On each side of a hotel delivery robot, a rocking arm carries a drive wheel and a castor. This part is the axis on which the arm rocks.

- Fork on the chassis: two cheeks 4 mm thick, 36.6 apart inside, with 10 mm holes in line.
- Arm: two flanged polymer bushes of 10 mm bore, each 10 long. Their outer ends lie 18 either side of the middle.
- Load: 700 N across the axis, which is half of the loaded robot's weight, doubled for a sill. It acts 19 inboard of the arm's middle, because the castor stands further in than the wheel.
- Motion: about 7 degrees each way, at every sill and ramp.
- It goes in from one side by hand, stays put without tightening the fork, and comes out again for service.
- Floors are washed, so it gets damp.
- 4,000 a year.

The pin must slide in, carry 700 N and not rust where the bushes rub. I turn it from 303 stainless bar, 9.96 across, which leaves 0.04 in the cheeks' holes.

The load lies 19 inboard, so the inner bush takes 700 x 32 / 26 = 862 N, or 8.6 MPa. The inner cheek, 7.3 mm away, takes 678 N: 678 x 7.3 / 97 mm³ = 51 MPa in bending. A slowly rocking joint bears both.

A head and nut could pinch the fork, so both ends have a groove for a standard E-clip, 8 mm at its root and 1.1 wide. The grooves' inner flanks are 45.1 apart, against 44.6 over the cheeks, so the fork stays free. They lie outside the cheeks, where the pin carries no bending.

The length is 52.1, with 0.6 chamfers to lead it through the bushes. Both ends are alike, so it can't go in the wrong way. Both grooves are cut in one chucking, which keeps their distance true.

The model, in CadQuery:

```python
"""Pivot pin."""

import cadquery as cq

PIVOT_D = 10
BOSS_W = 34
CLEVIS_IN = BOSS_W + 2.6
CLEVIS_T = 4


def turned(*points):
    """A body of revolution about z, from its half section in (r, z)."""
    return cq.Workplane("XZ").polyline(points).close().revolve(360, (0, 0, 0), (0, 1, 0))


PIVOT_GRIP = CLEVIS_IN / 2 + CLEVIS_T + 0.25
PIVOT_FIT, PIVOT_END, PIVOT_LEAD = PIVOT_D - 0.04, 3.5, 0.6
PIVOT_GROOVE_D, PIVOT_GROOVE_W = 8, 1.1  # DIN 6799

r, root, flank, end = PIVOT_FIT / 2, PIVOT_GROOVE_D / 2, PIVOT_GRIP + PIVOT_GROOVE_W, PIVOT_GRIP + PIVOT_END
half = [(r, PIVOT_GRIP), (root, PIVOT_GRIP), (root, flank), (r, flank), (r, end - PIVOT_LEAD), (r - PIVOT_LEAD, end), (0, end)]
pin = turned(*[(x, -z) for x, z in half[::-1]], *half)

result = pin
```
